- Keeps rain out of a drone's fuselage, between the hull's rim and a removable canopy.
- Datum: the fuselage's centre, nose towards -y. The rim's outer edge runs through (±139, ±31), (±120.9, 147.3), (±67.2, 178.3), (±111.9, -131.7) and (±58.2, -162.7), with corners of 14 mm radius.
- The rim is flat and 11 mm wide.
- Twelve round stops on the canopy, 6.4 mm across, hold the closed gap at 2.1 mm. They stand 5.5 mm in from the edge, at the middle of each side. On the two sides that run forward from (±139, -31) they stand three quarters of the way forward.
- A screw passes through each stop.
- IP54, outdoors, -20 to 55 °C; opened for service.
- 120 a year.

The seal has to fill a 2.1 mm gap under light screws and recover after each opening. Closed-cell EPDM foam does that without soaking up water. I take 3 mm sheet, which the stops squeeze by 30%.

The ring follows the rim's outer edge and is 11 mm wide, so it covers the whole seat. It is cut in one piece and has no joint that could leak.

The stops pass through twelve holes of 6.6 mm, which gives 0.2 mm of play. That leaves 2.2 mm of foam on each side of every hole, so there is a sealing line both outside and inside the screws.

A laser cuts the outline and holes from flat sheet without a die, which suits 120 a year. Adhesive backing holds the ring to the canopy, so it comes off with it.

CAD program (CadQuery, mm):

```python
"""Canopy gasket."""

import math

import cadquery as cq

ARMS = 6
GASKET_T = 3
GASKET_PLAY = 0.2
CANOPY_STOP = 6.4
BELT_CORNER = 14
ARM_FACES, FACE_HALF = (139, 188, 188, 139, 170, 170), 31  # distance of the face that each arm leaves by
RIM_W = 11


def turned(x, y, angle):
    c, s = math.cos(math.radians(angle)), math.sin(math.radians(angle))
    return x * c - y * s, x * s + y * c


ARM_ANGLES = [360 / ARMS * k for k in range(ARMS)]
BELT = [turned(r, side * FACE_HALF, a) for a, r in zip(ARM_ANGLES, ARM_FACES) for side in (-1, 1)]
RIM_SHARES = [{7: 0.75, 11: 0.25}.get(k, 0.5) for k in range(len(BELT))]  # a screw in each side; those of the front flanks stand three quarters of the way forward


def rim_screw(a, b, share):
    """The point at a share of the side from a to b, in the middle of the rim."""
    dx, dy = b[0] - a[0], b[1] - a[1]
    inward = RIM_W / 2 / math.hypot(dx, dy)
    return a[0] + dx * share - dy * inward, a[1] + dy * share + dx * inward


RIM_SCREWS = [rim_screw(a, b, share) for a, b, share in zip(BELT, BELT[1:] + BELT[:1], RIM_SHARES)]

plan = cq.Workplane("XY").polyline(BELT).close().extrude(GASKET_T).edges("|Z").fillet(BELT_CORNER)
mouth = (
    cq.Workplane("XY")
    .polyline(BELT)
    .close()
    .offset2D(-RIM_W)
    .extrude(GASKET_T)
    .edges("|Z")
    .fillet(BELT_CORNER - RIM_W)
)

result = (
    plan.cut(mouth)
    .pushPoints(RIM_SCREWS)
    .circle((CANOPY_STOP + GASKET_PLAY) / 2)
    .cutBlind(GASKET_T)
)
```
